A welding spindle runs in three matched angular-contact bearings, 60 × 95 × 18. One sits at the nose and two behind it, 10 mm apart from the first. We need the ring that keeps their inner rings apart on the shaft.

The shaft is 60 mm and turns at up to 5,000 rpm. The bearings' inner rings have shoulders 71 mm across. A stationary ring, 84 mm inside and 10 mm long, separates the outer rings at the same place. The bearings come with their preload built in. It survives only if both rings have the same length within 0.002 mm.

The tool pushes back with 8 kN, which can all pass through this ring. A nut on the shaft also clamps it, together with the inner rings, against a shoulder at the nose. It runs in the bearings' closed room, with no water. One per spindle, 300 a year.

Length is what counts here, and no lathe holds 0.002 mm in series. So the ring is turned from C45 tube, and its faces are then ground in one setting with those of the stationary ring. The two stay together as a pair. Their common length may vary a little; their difference may not.

The outside is 71 mm, the same as the inner rings' shoulders. That gives the full bearing face and keeps 6.5 mm clear of the stationary ring. The bore is 60.1 mm, so the ring slides onto the shaft and lies flat against the bearings without being guided askew by a tight fit.

All four edges have 0.4 mm chamfers, which keep burrs off the ground faces. At the bore the bearings' own corners, rounded by 1.1 mm, end the contact sooner, at 62.2 mm. The contact face is π/4 × (70.2² − 62.2²) = 832 mm², so 8 kN presses with 10 N/mm². The nut's clamping comes on top. Even if that is 30 kN, the pressure is 38,000 / 832 = 46 N/mm², and C45 yields at about 300. Plain C45 needs no hardening for that.

CAD program (OpenSCAD, mm):

```openscad
// Inner spacer. z runs along the shaft toward the nose, from the face of the robot's flange; the ring lies from 380 to 390.

$fn = 180;

BEARING_7012 = [60, 95, 18];  // bore, outside diameter, width
STACK_FROM = 344;
SPACER = 10;

SPACER_FROM = STACK_FROM + 2 * BEARING_7012[2];

// Half section of a plain ring, from its diameters, with a chamfer on each corner.
module band(inner, outer, low, high, edge) {
    a = inner / 2;
    b = outer / 2;
    polygon([
        [a + edge, low], [b - edge, low],
        [b, low + edge], [b, high - edge],
        [b - edge, high], [a + edge, high],
        [a, high - edge], [a, low + edge]
    ]);
}

rotate_extrude()
    band(60.1, 71, SPACER_FROM, SPACER_FROM + SPACER, 0.4);
```
